At the top of a machine tower, a front and a rear post have to be tied together. Measured from the tower's face, the posts are 50 square with centres at 25 and 425, their tops are level, and each has an M10 thread up its middle. Two cross rungs, also 50 square with M10 threads in their ends, reach over from the tower's other side; their axes lie 25 above the post tops, at 50 and 400 from the face. In the corner under each end a bracket joins rail and post, with an M8 hammer nut in a 10 mm slot of each. A carriage running on the front post pushes it fore and aft with up to about 200 N. The yearly need is 96.

This is a short beam between two posts, and the posts' own section does for it: 50 × 50 slotted 6063 profile, sawn to 450 so that it ends flush with both posts. The slot along its underside also takes the nuts of the corner brackets.

Two vertical 11 mm holes, 25 from each end, take the screws into the posts. Two level ones, 50 from each end, take those into the rungs. The level holes are 25 further in because all four run through the rail's axis; on the posts' centres the screws would meet. Each hole widens to 17 through the slot's lips, which lets the head down onto the slot's floor. The ends stay untapped, as nothing screws into them, and their bare edges are broken by 0.3.

The model, in FreeCAD:

```python
"""Top rail. Its length runs along z from one end; x is up, and y points away from the rungs."""

import FreeCAD as App
import Part
from FreeCAD import Vector

X, Y, Z = Vector(1, 0, 0), Vector(0, 1, 0), Vector(0, 0, 1)
SIDES = (-1, 1)
PROFILE = 50
HALF = PROFILE / 2
PROFILE_EDGE = 2
SLOT = 10
SLOT_LIP = 4.5
SLOT_INSIDE = 20.2
SLOT_DEPTH = 13.5
SLOT_FLOOR = 17.4
CORE = 8.5  # takes an M10 tap
VOID = 9.6
VOID_PITCH = 34.8
HEAD_WAY = 17  # lets a screw's head through the lips onto the slot's floor
EDGE_BREAK = 0.3  # on cut edges that a hand meets
CLEAR = 11
TOWER_DEPTH = 450
TOP_RUNGS = (PROFILE, TOWER_DEPTH - PROFILE)


def profile_outline():
    lip, floor, bevel = HALF - SLOT_LIP, HALF - SLOT_DEPTH, (SLOT_INSIDE - SLOT_FLOOR) / 2
    half = [(floor, SLOT_FLOOR / 2), (floor + bevel, SLOT_INSIDE / 2), (lip, SLOT_INSIDE / 2), (lip, SLOT / 2), (HALF, SLOT / 2), (HALF, HALF - PROFILE_EDGE)]
    side, outline = [(x, -y) for x, y in half[::-1]] + half, []
    for _ in range(4):
        outline += side
        side = [(-y, x) for x, y in side]
    return outline


def profile_holes(screws):
    holes = []
    for z, side in screws:
        mouth = side * HALF + Z * z
        holes.append(Part.makeCylinder(CLEAR / 2, PROFILE, mouth, side * -1))
        holes.append(Part.makeCylinder(HEAD_WAY / 2, SLOT_LIP, mouth, side * -1))
    return holes


points = [Vector(x, y, 0) for x, y in profile_outline()]
bar = Part.Face(Part.makePolygon(points + points[:1])).extrude(Z * TOWER_DEPTH)
bar = bar.cut(Part.makeCylinder(CORE / 2, TOWER_DEPTH))
for i in SIDES:
    for j in SIDES:
        corner = Vector(i * VOID_PITCH / 2 - VOID / 2, j * VOID_PITCH / 2 - VOID / 2, 0)
        bar = bar.cut(Part.makeBox(VOID, VOID, TOWER_DEPTH, corner))

for end in (0, TOWER_DEPTH):
    bar = bar.makeChamfer(EDGE_BREAK, [e for e in bar.Edges if abs(e.CenterOfMass.z - end) < 0.01])

screws = [(v, X) for v in (HALF, TOWER_DEPTH - HALF)] + [(v, Y) for v in TOP_RUNGS]
for hole in profile_holes(screws):
    bar = bar.cut(hole)

result = bar.removeSplitter()
Part.show(result)
```
